When a 92 kg street machine rides on a truck, a strap on each side ties it down. This part is the point that the strap passes through. It joins the flat outer face of a level box rail 50 mm high (S355, 1 mm wall), with its middle 117 mm ahead of the post at the rail's rear end. It must take 50 mm webbing lying flat. There is one such point on each side, and a strap can only pull. So with half the machine's weight acting sideways, one point takes it all: about 450 N, in any direction and possibly all at one end. It should not stick out more than 60 mm, and it stays outdoors all year. Volume: 300.

The strap needs a smooth closed eye, and the rail offers only a flat face. A small U of round bar, welded by both ends to a plate on that face, gives the eye without any loose part.

Its legs stand 84 mm apart on centre and bend with a 16 mm radius. That leaves 52 mm of straight bar, so 50 mm webbing lies flat. The bar's axis is 34 mm out from the plate, which leaves a 29 mm gap behind it for the strap, and the loop ends 43 mm from the rail.

The worst pull on the bar is up or down at one corner, so that one leg takes it all: 450 x 34 = 15,300 N mm. An 8 mm tube with a 1 mm wall has a section modulus of 34 mm³, and so would see 445 MPa. S355 yields at 355 MPa, so such a tube is too weak: the stress is 25% over. The loop is therefore solid S355 bar of 10 mm, whose 98 mm³ bring the stress down to 156 MPa.

The ends are cut square, to sit flat on the plate at half the rail's height. The rail's wall alone is too thin for them: round an 8 mm end, 15,300 N mm would put a shear of about 305 MPa into 1 mm of steel that yields at 205 MPa. Round the 10 mm bar it would still be 195 MPa, with hardly anything to spare for the bending of the wall. So a plate of 120 x 40 x 4 mm, also S355, lies under both ends and is welded to the rail all round. In its 4 mm the shear round the bar is only 49 MPa.

From the bar to its edges the plate spreads the load at 45°, over 38 mm of the rail's length, as it ends 18 mm past the leg's middle. Under a pull up or down the rail's corners, 50 mm apart, hold 450 x 38 = 17,100 N mm with 342 N each. Under a pull straight out they hold 225 N each. The worst for the wall lies between the two, where the strap runs down and outward: one of the rail's corners then holds √(342² + 225²) = 409 N. That bends the 5 mm of 1 mm wall beside the plate to 409 x 5 x 6 / 38 = 323 MPa, below the yield of 355 MPa.

The model, in CadQuery:

```python
"""Rail loop. Its path is given in the machine's coordinates. The finished part has its origin at the middle of the rear leg's end, on the outer face of its plate, with x ahead along the rail and z away from it."""

import cadquery as cq

SQUARE, DEEP = 25, 50
LOOP_BAR, LOOP_PLATE = 10, (120, 40, 4)  # solid bar, on a plate that spreads its load over the rail's thin wall
INSIDE = 255
OUTSIDE = INSIDE + SQUARE
DECK_Z = 980

RAIL_LOOP = [cq.Vector(x, -OUTSIDE - LOOP_PLATE[2] - y, DECK_Z - DEEP / 2) for x, y in ((300, 0), (300, 34), (384, 34), (384, 0))]  # for lashing it to the truck
bend = 16

plane = cq.Plane(origin=RAIL_LOOP[0], xDir=(1, 0, 0), normal=(0, -1, 0))
corners = [plane.toLocalCoords(p) for p in RAIL_LOOP]
length, height = corners[2].x, corners[2].z

line = (
    cq.Workplane("XZ")
    .moveTo(0, 0)
    .lineTo(0, height - bend)
    .tangentArcPoint((bend, height), relative=False)
    .lineTo(length - bend, height)
    .tangentArcPoint((length, height - bend), relative=False)
    .lineTo(length, 0)
)
piece = cq.Workplane("XY").circle(LOOP_BAR / 2).sweep(line)

# the plate, under both ends
plate = cq.Workplane("XY", origin=(length / 2, 0, -LOOP_PLATE[2])).box(*LOOP_PLATE, centered=(True, True, False))

result = piece.union(plate)
```
